A cable chain follows a sliding carriage, and its moving end needs a support.

Datum: the carriage's upright rear face (y = 0, y outward), at the first of three M4 threads. These lie in a level row at x = 0, 28 and 50 mm. The chain's end stands 78.2 mm above that row. It is 46 mm wide, from y = 9 to 55, and is held by two M4 screws at x = 22, y = 21 and 43, with nuts below. The chain's lower run passes behind the carriage and also begins at y = 9. Rail adjusting screws, 4 mm across, sit in the carriage face 12 mm below the row and must stay reachable.

Chain and cables weigh about 10 N; allow 50 N in any direction for a hard stop or a knock. The part moves in clean air beside bare wafers, so it must not flake. 150 a year.

One upright leg and one shelf do the job, so this is a single sheet with one bend, laser-cut at no tooling cost. Stainless 304 needs no coating that could flake.

The sheet is 3.42 mm thick and 66 mm wide. A 50 N push outward on the shelf bends the leg at the screw row with 50 x 78 = 3,900 N mm. The three holes leave a section modulus of 102 mm³ there, so that is 38 MPa, and the shelf moves about 0.2 mm.

The leg ends 7 mm below the screw row, so the adjusting screws stay open. With low screw heads it keeps within the 9 mm in front of the chain's lower run. The shelf reaches y = 56 and supports the chain's whole width.

All five holes are 4.5 mm, for M4 with some room to align the chain. They lie clear of the bend, whose inner radius is 1.1 times the thickness, so bending does not distort them.

CAD program (build123d, mm):

```python
"""Chain bracket. The brief's datum, the first M4 thread, lies at x = -180, y = 0, z = 40.5; z points up."""

from math import cos, radians, sin
from build123d import *

def polar(r, angle):
    return r * cos(radians(angle)), r * sin(radians(angle))


def row(pitch, n):
    return [pitch * (i - (n - 1) / 2) for i in range(n)]


CLEAR = {3: 3.4, 4: 4.5, 5: 5.5, 6: 6.6}
LEDGE_Z = 20
CAR_W = 300
LINK_PITCH = 30.5
LINK_H = 25
LINK_W = 46
SHELF_T = 3.42
BEND = 1.1
FOOT_LIFT, LINKS, LOW_LINKS, BEND_LINKS = 0.5, 11, 4.5, 5
CHAIN_X, CHAIN_Y, CHAIN_Z = -66.5, 182, LEDGE_Z + FOOT_LIFT + LINK_H / 2


def link_angles(travel):
    """The slope of each link; the bend rolls along half as fast as the carriage."""
    start = LOW_LINKS - travel / 2 / LINK_PITCH
    turned = [max(i - start, 0) ** 2 - max(i - start - BEND_LINKS, 0) ** 2 for i in range(LINKS + 1)]
    return [90 / BEND_LINKS * (b - a) for a, b in zip(turned, turned[1:])]


LINK_ANGLES = link_angles(0)
PIVOTS = [(CHAIN_X - sum(polar(LINK_PITCH, a)[0] for a in LINK_ANGLES[:i]), CHAIN_Y,
           CHAIN_Z + sum(polar(LINK_PITCH, a)[1] for a in LINK_ANGLES[:i])) for i in range(len(LINK_ANGLES) + 1)]
TOP_X, _, TOP_Z = PIVOTS[-1]
END_HOLES, SHELF_EDGE = row(22, 2), CHAIN_Y + LINK_W / 2 + 1
SHELF_SPAN, SHELF_SCREWS, SHELF_SCREW_Z = (-188, -122), [-180, -152, -130], 40.5
DOWN = (Align.CENTER, Align.CENTER, Align.MAX)
TO_FRONT = Rot(90, 0, 0)


def drilled(places, d, depth):
    with Locations(*places):
        Cylinder(d / 2, depth, align=DOWN, mode=Mode.SUBTRACT)


def angle_bracket(t, span, face, top, bottom, screws, screw_z, end_x):
    """Its upright leg lies on y = 0, and its shelf carries a chain end."""
    width = SHELF_EDGE - face
    with BuildPart() as p:
        with BuildSketch(Plane.YZ.offset(span[0])) as section:
            Polygon((0, bottom), (t, bottom), (t, top - t), (width, top - t), (width, top), (0, top), align=None)
            fillet(section.vertices().sort_by_distance((t, top - t))[0], BEND * t)
            fillet(section.vertices().sort_by_distance((0, top))[0], BEND * t + t)
        extrude(amount=span[1] - span[0])
        drilled([Pos(x, 0, screw_z) * TO_FRONT for x in screws] + [Pos(end_x, CHAIN_Y - face + y, top) for y in END_HOLES], CLEAR[4], t)
    return p.part


CHAIN_BRACKET = (SHELF_T, SHELF_SPAN, CAR_W / 2, TOP_Z - LINK_H / 2 - FOOT_LIFT, SHELF_SCREW_Z - 7, SHELF_SCREWS, SHELF_SCREW_Z, TOP_X)

result = angle_bracket(*CHAIN_BRACKET)
```
